Four of these carry a 14.9 kg spraying drone on the ground, and its tank hangs between them. Heights count from the floor. The top end pushes up into a socket with an 18.2 mm bore, 33 deep, which ends at 421; an M3 bolt crosses the socket at 400, square to the drone's radius. A ring that carries the tank grips the leg between 291 and 301, where it must be upright. A rubber foot with a 3 mm head plugs the lower end, and it should stand at least 120 outside the socket's axis, so that the drone doesn't tip on rough ground. A full landing at 3 g puts 110 N on each foot, and the ring then pulls down with 70 N, 36 toward the drone's centre. Make 1,200 a year, for use in fertiliser spray.

A round tube fits both socket and ring, and one bend gives the stance, so nothing has to be joined. I take 18 x 1 mm 6061.

It runs upright for 141 mm to the knee at 280 and then splays by 26°, which sets the foot about 135 outside. The landing gives 110 N x 0.135 m + 70 N x 0.036 m = 17.4 N m; on the tube's 215 mm³ that is 81 MPa, far below the yield of T6.

The bend's radius is 45 on the centreline, two and a half diameters, which a thin wall takes over a mandrel. The bend starts at 290.4, just under the tank's ring, so a ring that slips is caught by it. The tube is bent in the softer T4 state, then aged to T6 and anodised against fertiliser.

A 3.4 mm cross hole, 21 below the top end, takes the bolt. It lies at the sides, where landing bends the tube least.

CAD program (build123d, mm):

```python
"""Leg. z = 0 is its top end, 421 above the floor, and x runs outward. LEG_SEAT and LEG_BOLT_Z count from ARM_Z, which is 440 above the floor."""

from math import cos, radians, sin
from build123d import *

ARM_Z = 440
M3_CLEAR = 3.4
LEG_D = 18
LEG_WALL = 1
LEG_KNEE_Z = 280
LEG_SPLAY = 26
LEG_BEND_R = 45
LEG_SEAT = -19
LEG_BOLT_Z = -40
PLUG_HEAD = 3
LEG_UPPER = ARM_Z + LEG_SEAT - LEG_KNEE_Z
LEG_LOWER = (LEG_KNEE_Z - LEG_D / 2 * sin(radians(LEG_SPLAY))) / cos(radians(LEG_SPLAY)) - PLUG_HEAD
FOOT_WAY = Vector(sin(radians(LEG_SPLAY)), 0, -cos(radians(LEG_SPLAY)))
FOOT_AT = Vector(0, 0, -LEG_UPPER) + FOOT_WAY * LEG_LOWER

with BuildPart() as leg:
    with BuildLine(Plane.XZ) as path:
        FilletPolyline((0, 0), (0, -LEG_UPPER), (FOOT_AT.X, FOOT_AT.Z), radius=LEG_BEND_R)
    with BuildSketch():
        Circle(LEG_D / 2)
        Circle(LEG_D / 2 - LEG_WALL, mode=Mode.SUBTRACT)
    sweep(path=path.wire())
    with Locations(Location((0, 0, LEG_BOLT_Z - LEG_SEAT), (90, 0, 0))):
        Cylinder(M3_CLEAR / 2, 2 * LEG_D, mode=Mode.SUBTRACT)

result = leg.part
```
